A rope camera's dolly hangs from a flat rope frame by a two-axis gimbal, and this is the gimbal's middle member, 12 a year. Measured from the crossing of the axes, its upper face lies 12 mm down and carries two pin blocks, whose pivots lie 78 mm fore and aft, on M4 screws at 59 mm, 15 mm to either side, and two bearing blocks on M4 screws at 41 mm left and right, 15 mm fore and aft. The column's hub, 64 mm wide and reaching 37 mm from the cross axis, swings 35 degrees through its middle; the member itself leans 35 degrees in the frame's 136 mm square opening, carries the whole 19.5 kg outdoors, and must offer places at its sides to tie a 2 mm safety wire and a fibre lead.

The weight comes in as 95 N at the middle of each side and leaves at the front and rear pivots, so a flat ring is enough. I cut it from 6 mm 7075 plate and drill the screw holes 4.5 mm. That leaves each M4 screw 0.25 mm of play to every side, so the holes alone don't line up the pivots: a jig with plugs in the blocks' bores holds each pair in line while its screws are tightened.

The window is 68 x 78 mm: 2 mm clear beside the hub and 2 mm clear of its sweep. The outside is 128 mm square. Its lower edge then reaches √(64² + 18²) = 66.5 mm as it leans, inside the frame's 68.

Rows of 13 and 16 mm holes save about 30 g. Between the small ones stand webs 6 mm wide, and the safety wire and the fibre's tie go round these. Beside a 13 mm hole 17 x 6 mm is left; 48 N on the 63 mm from pivot to bearing block screw makes 30 MPa, so the holes cost no strength that matters.

The model, in CadQuery:

```python
"""Gimbal plate. Z = 0 is its lower face, 18 mm under the crossing of the axes; X runs to the right, Y aft."""

import cadquery as cq


def corners(x, y):
    return [(i * x, j * y) for i, j in ((1, 1), (-1, 1), (-1, -1), (1, -1))]


CLEAR = {2: 2.4, 2.5: 2.9, 3: 3.4, 4: 4.5, 5: 5.5}
PLATE_W, PLATE_WINDOW, PLATE_T = 128, (68, 78), 6
PLATE_BIG_HOLES, PLATE_SMALL_HOLES = corners(49, 47), corners(54.5, 9.5) + corners(54.5, 28.5)
BLOCK_T = 12
BLOCK_SCREWS = 15
BLOCK_GAP = 3
PIN_BLOCK_AT = 59
HUB_W = 64
INNER_BLOCK_AT = HUB_W / 2 + BLOCK_GAP + BLOCK_T / 2

PIVOT_SCREWS = corners(BLOCK_SCREWS, PIN_BLOCK_AT) + corners(INNER_BLOCK_AT, BLOCK_SCREWS)

window = (
    cq.Workplane("XY")
    .box(*PLATE_WINDOW, PLATE_T, centered=(True, True, False))
    .edges("|Z")
    .fillet(18)
)

result = (
    cq.Workplane("XY")
    .box(PLATE_W, PLATE_W, PLATE_T, centered=(True, True, False))
    .edges("|Z")
    .fillet(8)
    .cut(window)
    .faces(">Z")
    .workplane(origin=(0, 0, PLATE_T))
    .pushPoints(PLATE_BIG_HOLES)
    .hole(16, PLATE_T)
    .faces(">Z")
    .workplane(origin=(0, 0, PLATE_T))
    .pushPoints(PLATE_SMALL_HOLES)
    .hole(13, PLATE_T)
    .faces(">Z")
    .workplane(origin=(0, 0, PLATE_T))
    .pushPoints(PIVOT_SCREWS)
    .hole(CLEAR[4], PLATE_T)
)
```
